This is the rear cross member of a robot's welded chassis. Heights are from the top of the floor plate that it stands on, and x is from the centreline.

Two spines, 8 mm thick and 55 high, end on its front face at x ±88. Four lift lugs, 44 high, push against the same face at ±221 and ±253. Against its rear face, and welded to it, lies a steel cross tube, 50 wide, 30 high and 3 thick, which carries the wheel rockers. Their pivots, at ±301, push up with as much as 6 kN on one side. The rockers' inner lugs limit the length to ±263.

Cables from the computer in front must get onto the top of the tube, across about 120 mm at the middle, and be tied there. A hanging loop of cables also needs a fixed tying point at x 148, 135 high. Dry indoor use. We build 500 robots a year, with one of these in each.

The rib has to stiffen the tube and still let the cables through. I make it from 8 mm S355 plate, laser-cut, so that notches, holes and tie point cost no extra operation.

It is 526 mm long, which just fits between the rocker lugs, and 50 high, which backs the lift lugs over their full height. Three 30 mm tabs place it in the floor.

The cable notch is 130 wide and cut down to the tube's top, so the rib is only 30 high there. If the whole rocker load came down at the spines, the moment would be 6 kN x 213 mm = 1.28 kN m. Notched rib and tube together have a modulus of about 5100 mm³, so that gives 250 MPa, before the floor helps.

Four 8 mm holes above the tube take cable ties. A 30 mm wide tongue rises at x 148, with a notch in each edge that keeps the loop's tie from slipping.

CAD program (CadQuery, mm):

```python
"""Rear rib. The computer's cables pass its notch onto the cross tube. The floor's top is at z = 35; -y is the front, +x the robot's left."""

import cadquery as cq

SIDES = (1, -1)  # left, right
FLOOR_Z, FLOOR_T, RIB_T = 30, 5, 8
DECK = FLOOR_Z + FLOOR_T
TAB_L = 30
TAB_DEEP = 4
REAR_RIB = (196, 263, 85)
RIB_TABS = (-225, 0, 225)
CROSS_TUBE = (50, 30, 3, 690)  # behind the rear rib, it carries the rockers' lugs: width, height, wall, length
TUBE_TOP = DECK + CROSS_TUBE[1]
DUCT = (120, 34)
TIE_HOLE = 8
TROUGH_TIES = (-200, -110, 100, 200)
LOOP_XS = (74, 148)
LOOP_TIES = (145, 170)
LOOP_W = 30


def window(point, width, height, r):
    x, z = point
    return cq.Workplane("XY").box(width, RIB_T, height).edges("|Y").fillet(r).translate((x, 0, z))


def cross_rib(half, top):
    plate = cq.Workplane("XY", origin=(0, 0, DECK)).box(2 * half, RIB_T, top - DECK, centered=(True, True, False))
    tabs = (
        cq.Workplane("XY", origin=(0, 0, DECK))
        .pushPoints([(x, 0) for x in RIB_TABS])
        .box(TAB_L, RIB_T, 2 * TAB_DEEP)
    )
    return plate.union(tabs)


def loop_tab(x, root, tie):
    """Holds one leg of the cable loop; its ties lie in the two notches."""
    tip = tie + 12
    tab = (
        cq.Workplane("XY", origin=(x, 0, root))
        .box(LOOP_W, RIB_T, tip - root, centered=(True, True, False))
        .edges("|Y and >Z")
        .fillet(4)
    )
    for s in SIDES:
        tab = tab.cut(window((x + s * LOOP_W / 2, tie), 6, 10, 2))
    return tab


rib = (
    cross_rib(*REAR_RIB[1:])
    .cut(window((0, TUBE_TOP + DUCT[1]), DUCT[0] + 10, 2 * DUCT[1], 6))
    .union(loop_tab(LOOP_XS[1], REAR_RIB[2], LOOP_TIES[1]))
    .copyWorkplane(cq.Workplane("XZ", origin=(0, -RIB_T / 2, 0)))
    .pushPoints([(x, (TUBE_TOP + REAR_RIB[2]) / 2) for x in TROUGH_TIES])
    .hole(TIE_HOLE)
)

result = rib
```
